This sliding piece carries each sewage dose through a can's self-closing septum and retracts so the can can be taken out sideways. Heights are from the cap's top, upward. The cap has an 18 mm hole, and it and the septum are 3 mm thick together. A nozzle guides the piece in an 8 mm bore from 12.5 to 44 mm and a 6 mm hole from 44 to 46.5 mm. An O-ring, 5.5 x 1.5 mm in an 8.4 mm gland, follows up to 48.5 mm, then a 6.2 mm bore ending at 62.5 mm. A spring, 7.6 mm outside, stands on the nozzle's ledge at 44 mm and needs 23 mm at rest. A 2 mm dog enters the 8 mm bore by 1 mm at 16 mm. Travel is 10.5 mm up and 2 mm down. A lifting tab, 2 mm thick with an 8.1 mm hole, rests on the cap and takes 40 N, 30 mm off-axis. Yearly: 200.

Stainless 316 resists sewage and takes the brazed tab. A 4 mm bore runs right through.

The 7.9 mm stem and 5.9 mm tail each have 0.1 mm of play in their guides. The step between them, 21 mm up, gives the spring its 23 mm below the ledge. The tail squeezes the O-ring by 17%. It is 30.5 mm long: dropped, it still passes the ring; lifted, it stops 0.5 mm short of the bore's end.

Below the tab, an 11 mm collar locates it for brazing and fits inside the cap's hole. The nose reaches 6 mm down, 3 mm beyond the septum, and tapers to 5.2 mm to part the slit. A lift of 10.5 mm raises it 4.5 mm clear of the cap.

A keyway, 2.2 mm wide and 1.1 mm deep, runs from 4 to 19 mm. The dog in it stops rotation and catches the spout 2 mm down. About 0.85 mm of wall is left beneath.

The model, in build123d:

```python
"""Spout. z = 0 is level with the cap's top, at whatever height that stands, and z points down into the can: a height above the cap is -z here. The nose opens the septum."""

from build123d import *

NOZZLE_BORE = 4
GUIDE_D = 8
TAIL_GUIDE_D = 6
SPOUT_D, STEM_L, TAIL_D, TAIL_L, SPOUT_COLLAR_D, SPOUT_COLLAR_T = GUIDE_D - 0.1, 21, TAIL_GUIDE_D - 0.1, 30.5, 11, 1
KEYWAY_W, KEYWAY_DEEP, KEYWAY_FROM, KEYWAY_TO = 2.2, 1.1, 4, 19  # the guide screw's dog runs in it and keeps the spout
NOSE_L = 6
NOSE_TAPER = 2.5
NOSE_TIP = 5.2
FLIP = Rot(180, 0, 0)


def turned(*profile):
    """A solid of revolution about z from (radius, z) corners."""
    with BuildPart() as part:
        with BuildSketch(Plane.XZ):
            Polygon(*profile, align=None)
        revolve(axis=Axis.Z)
    return part.part


TAIL_END, TAIL_LEAD = -STEM_L - TAIL_L, 0.2
STEM_PROFILE = [(TAIL_D / 2 - 0.35, TAIL_END), (TAIL_D / 2, TAIL_END + 1), (TAIL_D / 2, -STEM_L), (SPOUT_D / 2 - 0.3, -STEM_L), (SPOUT_D / 2, 0.3 - STEM_L),
                (SPOUT_D / 2, 0), (SPOUT_COLLAR_D / 2, 0)]
NOSE_PROFILE = [(SPOUT_COLLAR_D / 2, SPOUT_COLLAR_T), (SPOUT_D / 2, SPOUT_COLLAR_T), (SPOUT_D / 2, NOSE_L - NOSE_TAPER), (NOSE_TIP / 2, NOSE_L)]
KEYWAY = Plane((-SPOUT_D / 2, 0, -(KEYWAY_FROM + KEYWAY_TO) / 2), x_dir=(0, 0, 1), z_dir=(-1, 0, 0))

with BuildPart() as spout:
    add(turned((0, TAIL_END), *STEM_PROFILE, *NOSE_PROFILE, (0, NOSE_L)))
    with Locations(Pos(0, 0, TAIL_END) * FLIP):
        CounterSinkHole(NOZZLE_BORE / 2, NOZZLE_BORE / 2 + TAIL_LEAD, NOSE_L - TAIL_END, 90)
    with BuildSketch(KEYWAY):
        SlotOverall(KEYWAY_TO - KEYWAY_FROM, KEYWAY_W)
    extrude(amount=-KEYWAY_DEEP, mode=Mode.SUBTRACT)

result = spout.part
```
